A plastic cap closes a robot's elbow joint against dust and splashes (IP54), and I need the seal under it.

The housing's milled rim is 117 mm outside and 109 inside. It isn't flat: seen from the side it follows an arc through heights of 8, 38 and 62 mm at x −58.5, 0 and 58.5. The cap has a groove that follows the same curve, from radius 56 to 58.4, with its roof 3.5 mm above the rim. The cap seats on four posts, so its height over the rim strays; rim, cap and the seal's own height together stray by up to 0.45 mm. Four M3 screws hold it, and they mustn't bend it. The seal should stay in the cap when a fitter takes it off. 5,000 a year.

A flat gasket would have to climb over 50 mm across the joint and would pucker, so I mould the ring to the rim's own curve, in NBR, by pressing it in a closed mould.

The free height is 4.2 mm, measured upright, in a space of 3.5 mm. That is 0.7 mm of squeeze, or a sixth. With 0.45 mm of scatter, at least 0.25 mm remains everywhere.

Rubber keeps its volume, so it needs somewhere to go. The section is 1.6 mm wide in a groove of 2.4 mm, and squeezed it fills 1.6 × 4.2 / (2.4 × 3.5) = 80%. It lies against the groove's inner wall and is bonded there, so it comes off with the cap.

I keep the rubber soft, 40 Shore A. At a modulus of about 1.7 MPa the ring pushes back with roughly 1.7 × 570 mm² / 6 = 160 N, or 40 N a screw, which the cap can bear.

CAD program (CadQuery, mm):

```python
"""Medium cap gasket."""

import cadquery as cq

GROOVE_ROOF, GASKET_INSET, GASKET, GASKET_SQUEEZE = 1.5, 2.5, 1.6, 0.7  # milled rim, cap and gasket stray by 0.45 at worst

r = 58.5
seam = (8, 38, 62)
cap_lip = 5
gasket_r = r - GASKET_INSET

low = -GASKET_SQUEEZE
high = cap_lip - GROOVE_ROOF
back, middle, front = seam

# the room between the curved seam's squeezed face and the groove's roof
room = (
    cq.Workplane("XZ")
    .moveTo(-r, back + low)
    .threePointArc((0, middle + low), (r, front + low))
    .lineTo(r, front + high)
    .threePointArc((0, middle + high), (-r, back + high))
    .close()
    .extrude(2 * r, both=True)
)

result = (
    cq.Workplane("XY")
    .circle(gasket_r + GASKET)
    .circle(gasket_r)
    .extrude(2 * r)
    .intersect(room)
)
```
